Our sprue gripper closes two identical jaws that cross on one pin, like scissors. Design the jaw. The origin is on the 4 mm pivot pin, x along the pin, z up.

- Fork: a gap of 13 mm, x = -6.5 to 6.5, holds both jaws. Below z = -7 there is free space, x = -10 to 10.
- Drive: a tongue 4.6 mm thick moves in the middle of the gap with a 4 mm cross pin. Pulled up to z = 29 it shuts the jaws; 15 mm lower they are open.
- Sprue: 6 mm in diameter, lying along x, about 33 mm below the pivot. The jaws must open at least 15 mm there.

The tongue pulls with 86 N. The sprue is warm plastic that must not slide out along x, and the mould can be damp. Each jaw works every 10 s. 400 a year.

Two like jaws have to pass each other in 13 mm, so each takes half: 6.35 mm thick at the pivot, with 0.1 mm between them. Above z = 5 the inner side is cut back to leave 4 mm, and the tongue fits in between.

A slot in the tail, slanted 14 degrees, turns the pin's 15 mm stroke into a 16 degree swing. At the sprue that opens 2 x 33 x sin 16°, about 18 mm. The flat slant also multiplies the pull; I expect some 48 N a jaw after friction, to be tested.

Below the fork the jaw widens to a 20 mm paddle. Three shallow flutes along x seat the sprue, and V-grooves 1.2 mm deep run across it to stop it sliding out.

The slot and teeth would wear if soft, so it is C45, milled, then hardened and tempered. The pivot hole is 4.1 mm to allow for distortion. Nickel plating resists the damp.

CAD program (CadQuery, mm):

```python
"""Gripper jaw. One of two like jaws that cross on the pivot pin."""

import math
import cadquery as cq

LEAD_IN = 0.4
GRIPPER_W = 20
JAW_GAP = 13
JAW_PIN = 4
CAM_Z = 29
JAW_STROKE = 15
JAW_SWING = 16
JAW_L = 39
TONGUE_T = 4.6
JAW_TOOTH = 3.5
JAW_FLUTE_R = 3
JAW_FLUTE = 0.5
SERRATIONS, SERRATION, JAW_FACE, JAW_FACE_L = [2.8 * i for i in range(-3, 4)], 1.2, 0.1, 11
CAM_END = ((CAM_Z - JAW_STROKE) * math.sin(math.radians(JAW_SWING)), (CAM_Z - JAW_STROKE) * math.cos(math.radians(JAW_SWING)))


def block(x0, x1, y0, y1, z0, z1):
    return cq.Workplane(origin=(x0, y0, z0)).box(x1 - x0, y1 - y0, z1 - z0, centered=False)


face, w = JAW_GAP / 2 - 0.1, GRIPPER_W / 2
# a corner with a third number is rounded to that radius
paddle = [(13, -16), (13, -30), (7, -JAW_L), (JAW_FACE, -JAW_L), (JAW_FACE, JAW_FACE_L - JAW_L), (4, -24, 3), (4, -12, 3)]
tail = [(-6, -4, 3), (-6, CAM_Z + 5.5, 4), (5, CAM_Z + 5.5, 4), (10.5, 11, 5), (7, 2, 5), (7, -8, 5)]
cam = (CAM_END[0], CAM_END[1] - CAM_Z)

jaw = cq.Workplane("YZ").polyline([c[:2] for c in paddle + tail]).close().extrude(w, both=True)
for y, z, radius in sorted((c for c in paddle + tail if len(c) > 2), key=lambda c: c[2]):
    jaw = jaw.edges(cq.selectors.NearestToPointSelector((0, y, z))).fillet(radius)

jaw = (
    jaw.cut(block(face, w, -20, 20, -13, 40))
    .cut(block(-w, 0.05, -20, 20, -13, 40))
    .cut(block(0, TONGUE_T / 2 + 0.1, -20, 20, 5, 40))
)

cam_slot = (
    cq.Workplane("YZ")
    .center(CAM_END[0] / 2, (CAM_Z + CAM_END[1]) / 2)
    .slot2D(math.hypot(*cam) + JAW_PIN + 1, JAW_PIN + 0.1, math.degrees(math.atan2(cam[1], cam[0])))
    .extrude(w, both=True)
)
jaw = jaw.cut(cam_slot)

for i in (-1, 0, 1):  # flutes
    flute = (
        cq.Workplane("YZ")
        .center(JAW_FACE + JAW_FLUTE - JAW_FLUTE_R, JAW_FACE_L / 2 - JAW_L + JAW_TOOTH * i)
        .circle(JAW_FLUTE_R)
        .extrude(w, both=True)
    )
    jaw = jaw.cut(flute)

for x in SERRATIONS:  # teeth across the sprue
    tooth = (
        cq.Workplane("XY", origin=(0, 0, -JAW_L))
        .polyline([(x, JAW_FACE + SERRATION), (x - 2 * SERRATION, JAW_FACE - SERRATION), (x + 2 * SERRATION, JAW_FACE - SERRATION)])
        .close()
        .extrude(JAW_L - 24)
    )
    jaw = jaw.cut(tooth)

jaw = jaw.cut(cq.Workplane("YZ").circle((JAW_PIN + 0.1) / 2).extrude(face))  # room for hardening
lead_in = cq.Solid.makeCone(
    JAW_PIN / 2 - LEAD_IN,
    JAW_PIN / 2 + LEAD_IN,
    2 * LEAD_IN,
    pnt=cq.Vector(face - 2 * LEAD_IN, 0, 0),
    dir=cq.Vector(1, 0, 0),
)
jaw = jaw.cut(cq.Workplane(obj=lead_in))

result = jaw
```
